Under a spraying drone, a level member ties the left and right corners of the landing-gear brace together. From its middle, the corners' centres lie at ±143.8 mm; each has a 16 mm socket, open from 18 to 50 mm off that centre, with an upright M4 bolt 36 mm off it. The front member also carries a pump unit of 0.7 kg on two level M4 bolts at 46 and 82 mm from the middle. A 2 g landing pulls the member with 127 N and makes the pump unit weigh 14 N. It gets splashed with pesticide and mud; 200 are needed a year, in front and rear positions.

The sockets ask for 16 mm outside. The open question is the wall, and 1 mm is plenty: 14 N at the pump bends the tube to about 5 MPa, and 127 N of pull adds some 3 MPa beside a bolt hole. I saw 6061-T6 tube to 250.6 mm, which leaves 0.5 mm free at the bottom of each socket.

Thin wall does have one weakness: a tightened bolt would flatten it. At the ends the sockets support the tube, so plain 4.5 mm holes at ±107.8 mm will do. The pump's bolts clamp the bare tube, so those holes are 6.2 mm, wide enough for 6 mm steel sleeves that take the squeeze. They run level, through the sides, where downward bending stresses the wall least.

Front and rear tubes get the same holes. Two spare holes in the rear one cost less than a second part number.

CAD program (FreeCAD, mm):

```python
"""Cross tube."""

import math
import FreeCAD as App
import Part
from FreeCAD import Vector

ROTOR_XY, ARM_Z, ARM_ANGLE = 601, 580, 43  # rotor axes on a square; height and heading of the arm tubes
HINGE_X = -525  # arm frame: origin on the rotor axis at the tube's height, x outward
CLEAR = {3: 3.4, 4: 4.5, 5: 5.5, 6: 6.6, 8: 9}
PLATE_T = 2.5
FRAME_GAP = 50
FLOOR_Z = ARM_Z - FRAME_GAP / 2 - PLATE_T  # underside of the bottom plate
CRUSH_HOLE = 6.2
LEG_X, LEG_HEADING, LEG_LEAN = -83, 60, 23  # LEG_X: from the fold pins, along the arm
BRACE_D = 16
BRACE_WALL = 1
BRACE_Z = 296
STRUT_SPAN = 134
BRACE_GAP = 18
BRACE_BOLT = 36
BRACKET_BOLTS = (46, 82)

LEG_TOP_X = ROTOR_XY + (HINGE_X + LEG_X) * math.cos(math.radians(ARM_ANGLE))
TEE_OUT = (FLOOR_Z - BRACE_Z) * math.tan(math.radians(LEG_LEAN))
NODE_X = LEG_TOP_X + (TEE_OUT - STRUT_SPAN) * math.cos(math.radians(LEG_HEADING))
SPAN = 2 * NODE_X


def rod(a, b, d):
    """A round bar or hole from a to b."""
    return Part.makeCylinder(d / 2, (b - a).Length, a, b - a)


def brace_holes():
    """(x, direction, diameter); the pump bracket hangs from the level holes of the front cross tube."""
    return [(s * (SPAN / 2 - BRACE_BOLT), Vector(0, 0, 1), CLEAR[4]) for s in (1, -1)] + [(x, Vector(0, 1, 0), CRUSH_HOLE) for x in BRACKET_BOLTS]


def make_cross_tube():
    half = SPAN / 2 - BRACE_GAP - 0.5
    a, b = Vector(-half, 0, 0), Vector(half, 0, 0)
    tube = rod(a, b, BRACE_D).cut(rod(a, b, BRACE_D - 2 * BRACE_WALL))
    for x, way, d in brace_holes():
        tube = tube.cut(rod(Vector(x, 0, 0) - way * 10, Vector(x, 0, 0) + way * 10, d))
    return tube


result = make_cross_tube()
Part.show(result)
```
